Under the debris tray of a pool cleaner, something has to hold a soft brush strip so that owners can replace it with a screwdriver. The strip's base is 140 mm long, 6 mm wide and 2 mm thick, and a 2.2 mm web hangs down from its middle. The base lies against the flat ceiling of a channel in the tray, 7 mm deep, 166.6 mm long and 13.6 mm wide. The ceiling has pilot holes for 3.5 mm thread-forming screws, 77 mm to each side of the middle, and the screw heads are 2.9 mm high. Nothing hard may hang out of the channel, because a vinyl pool liner passes 13 mm below it. The brush drags with less than 1 N. The part stays in chlorinated water. Annual quantity: 300,000.

Depth decides this part. Of the 7 mm in the channel the screw heads take 2.9 mm, so the holder may be 4 mm thick, and everything stays just inside.

It is a bar of 166 x 13 mm with rounded ends. A recess of 140.4 x 6.4 mm, 2 mm deep, takes the strip's base flush, and a 2.6 mm slot lets the web through. The remaining 2 mm ledges trap the base against the ceiling along its whole length, so a soft strip cannot pull out between the screws and needs no glue.

The 3.9 mm screw holes lie beyond the recess, at 77 mm, with about 4 mm of material on each side. With less than 1 N of drag, two screws are ample.

PP is cheap and stands pool water well. The sides have 3° of draft and recess and slot open up and down, so a plain two-part mould makes it.

The model, in FreeCAD:

```python
"""Brush holder."""

import math

import FreeCAD as App
import Part
from FreeCAD import Vector

DRAFT = 1.0
SCREW_HOLE = 3.9
BRUSH_LENGTH = 140
BRUSH_SCREW_X = 77
HOLDER = (166, 13, 4)


def tan(degrees):
    return math.tan(math.radians(degrees))


def outline(half_x, half_y, z, radius=0.0):
    """A rectangle about the origin (counter-clockwise), with rounded corners if it has a radius."""
    x, y = half_x - radius, half_y - radius
    corners = [Vector(x, -y, z), Vector(x, y, z), Vector(-x, y, z), Vector(-x, -y, z)]
    if not radius:
        return Part.makePolygon(corners + corners[:1])
    bends = []
    for center, start in zip(corners, (-90, 0, 90, 180)):
        points = []
        for angle in (start, start + 45, start + 90):
            a = math.radians(angle)
            points.append(center + Vector(radius * math.cos(a), radius * math.sin(a), 0))
        bends.append(points)
    edges = []
    for bend, following in zip(bends, bends[1:] + bends[:1]):
        edges.append(Part.Arc(*bend).toShape())
        edges.append(Part.makeLine(bend[-1], following[0]))
    return Part.Wire(edges)


def prism(half_x, half_y, z0, z1, radius=0.0, draft=0.0):
    """The outline at z0, drawn to z1; it narrows on its way by the draft."""
    inset = abs(z1 - z0) * tan(draft)
    foot = outline(half_x, half_y, z0, radius)
    end = outline(half_x - inset, half_y - inset, z1, radius and radius - inset)
    return Part.makeLoft([foot, end], True, True)


length, width, height = HOLDER
slot = BRUSH_LENGTH / 2 + 0.2
holder = prism(length / 2, width / 2, 0, -height, 5, 3)
holder = holder.cut(prism(slot, 3.2, -2, 1, draft=-DRAFT))
holder = holder.cut(prism(slot, 1.3, -1, -height - 1, draft=-DRAFT))
for x in (-BRUSH_SCREW_X, BRUSH_SCREW_X):
    holder = holder.cut(Part.makeCylinder(SCREW_HOLE / 2, height + 2, Vector(x, 0, -height - 1)))

result = holder
Part.show(result)
```
